A toothed belt behind a robot's vertical drive runs at 5.5 m/s, and fitters work near it. Cover it. 600 a year.

Datums: the large pulley's axis, and the rear face of the motor plate.

- Large pulley: 72.3 mm across the belt. Small pulley: flanges 40 mm across, 70.3 mm to the left at the same height, adjustable 0.75 mm either way.
- The longest pulley ends 27.5 mm behind the plate.
- A reducer stands 30.8 mm behind the plate and stays in place when the cover is fitted, so the cover has to come from above. At its foot, 37 to 45 mm below the axis, a corner of its flange reaches in to 20.8 mm behind the plate. It is 24 mm wide where it passes 30.3 mm, and centred 0.6 mm left of the axis. A screw head on it rises to 32 mm below the axis.
- A shelf 45 mm below the axis lies under the large pulley, from 20 mm left of the axis to 49 mm right of it. Left of that, nothing closes the underside.
- The motor plate is aluminium, 8 mm thick. Its right edge is upright, 50 mm from the axis, and free for fixing. The plate extends past the small pulley all round, but the motor's pilot hole, 70 mm across and centred on that pulley, goes right through it, and the pilot fills only its front 3 mm. Over the large one its top edge is only 30 mm above the axis, from 26 mm left of the axis to the right edge, so the belt stands 6 mm above it.

Depth is the tight dimension: 27.5 mm of pulley inside and a reducer at 30.8 mm outside. Steel sheet 1.9 mm thick, with an overall depth of 30.3 mm, leaves 0.9 mm to the pulley and 0.5 mm to the reducer. A formed plastic cover could hardly hold that.

The guard is laser cut and folded four times. Once the motor plate is changed as asked below, the left leg, the top leg and the fourth leg, along the sloping edge at the upper right, end on it and set the depth. On the plate as it is, only parts of them do. The top leg slopes with the belt and clears it by about 3.5 mm over the large pulley. Without the fourth leg, 37 mm would be open between the top and right legs. All four legs meet at their corners, with slits of 2.5 mm at most. The right leg is 10.5 mm longer, so it laps over the plate's edge, where two M3 screws hold it from the side.

The guard has no leg below, so it drops over both pulleys from above with the reducer standing. The face and both side legs reach down to 44 mm below the axis, 1 mm above the shelf. If they ended at 30 mm, a 15 mm slit would be open there, with the large pulley's lowest 6 mm in it. The face is cut 1 mm clear round the reducer's flange and screw head.

The guard alone doesn't keep fingers off the belt. The motor plate's designer is asked for three changes, and the drive mustn't run without them:

- Below, 74 mm are open left of the shelf. A separate angle of the same sheet, 75 mm long, must close them from the left leg to the shelf. One leaf lies 42 to 44 mm below the axis and reaches 28 mm back from the plate. The other stands 10 mm high against the plate's rear face, where two M3 screws hold it before the guard is fitted.
- Above, a slot of 6 to 14 mm lies between the plate's top edge and the top leg. The edge must rise to 46 mm above the axis as far as 24 mm right of it, then slope down with the fourth leg to 30 mm above the axis, 43 mm right of it, so that both legs end on the plate.
- On the left, a 5 mm slit is open between the motor's pilot and the left and top legs, close beside the small pulley. The pilot hole must be bored only 4 mm deep from the plate's front, with a 30 mm hole for the shaft through the rest, so that these legs end on the plate there too.

CAD program (OpenSCAD, mm):

```openscad
// Belt guard. The origin is on the large pulley's axis, in the guard's outer face, 30.3 mm behind the motor plate's rear face; x runs right, y up, and z forward to the plate.

$fn = 96;

CLEARANCE = 3.4; // M3
SHEET = 1.9;
HOUSING_X = [-20, 50];
MOTOR_PLATE = 8;
GUARD_DEEP = 30.3;
eps = 0.01;

GUARD_HOLES = [for (y = [-18, 8]) [HOUSING_X[1] + SHEET, y, GUARD_DEEP + MOTOR_PLATE / 2]];
GUARD_LEG = GUARD_DEEP - 2 * SHEET; // all legs but the right one reach to the plane of the motor plate's rear face
GUARD_FOOT = -44; // 1 above the reducer's shelf
// Left, top, sloping and right: each leg starts at the corner where the last one ends, so that no finger passes between them
// Each is [a, b, flat length of the leg]
GUARD_FLANGES = [
    [[-92, GUARD_FOOT], [-92, 23], GUARD_LEG],
    [[-92, 23], [22, 42], GUARD_LEG],
    [[22, 42], [HOUSING_X[1] - SHEET, 20], GUARD_LEG],
    [[HOUSING_X[1] - SHEET, 20], [HOUSING_X[1] - SHEET, GUARD_FOOT], GUARD_LEG + MOTOR_PLATE + 2.5]
];
// Clears the corner of the reducer's flange and the screw head on it, 0.6 left of the large pulley's axis
GUARD_NOTCH = [
    for (p = [[-13, GUARD_FOOT], [-13, -36], [-5.3, -36], [-5.3, -31],
              [5.3, -31], [5.3, -36], [13, -36], [13, GUARD_FOOT]])
        [p[0] - 0.6, p[1]]
];

function arc(r, centre, from, to, steps = 24) =
    [for (i = [0:steps]) let (t = from + (to - from) * i / steps) centre + r * [cos(t), sin(t)]];

// The section of a bend and its leg: x runs out from the sheet's edge, y up
module flange_section(leg, thick) {
    hinge = [0, 2 * thick];
    polygon(concat(
        [[-eps, 0]],
        arc(2 * thick, hinge, -90, 0),
        [[2 * thick, 2 * thick + leg], [thick, 2 * thick + leg]],
        arc(thick, hinge, 0, -90),
        [[-eps, thick]]
    ));
}

// A leg folded up from the edge a to b of a sheet that lies on the edge's right
module flange(a, b, leg, thick) {
    along = b - a;
    translate([a[0], a[1], 0])
        rotate([0, 0, atan2(along[1], along[0])])
            rotate([90, 0, 90])
                linear_extrude(norm(along))
                    flange_section(leg, thick);
}

module belt_guard() {
    last = len(GUARD_FLANGES) - 1;
    difference() {
        union() {
            linear_extrude(SHEET)
                polygon(concat(
                    GUARD_NOTCH,
                    [GUARD_FLANGES[last][1]],
                    [for (i = [last:-1:0]) GUARD_FLANGES[i][0]]
                ));
            for (f = GUARD_FLANGES)
                flange(f[0], f[1], f[2], SHEET);
        }
        for (spot = GUARD_HOLES)
            translate(spot + [eps, 0, 0])
                rotate([0, -90, 0])
                    cylinder(d = CLEARANCE, h = SHEET + 2 * eps);
    }
}

belt_guard();
```
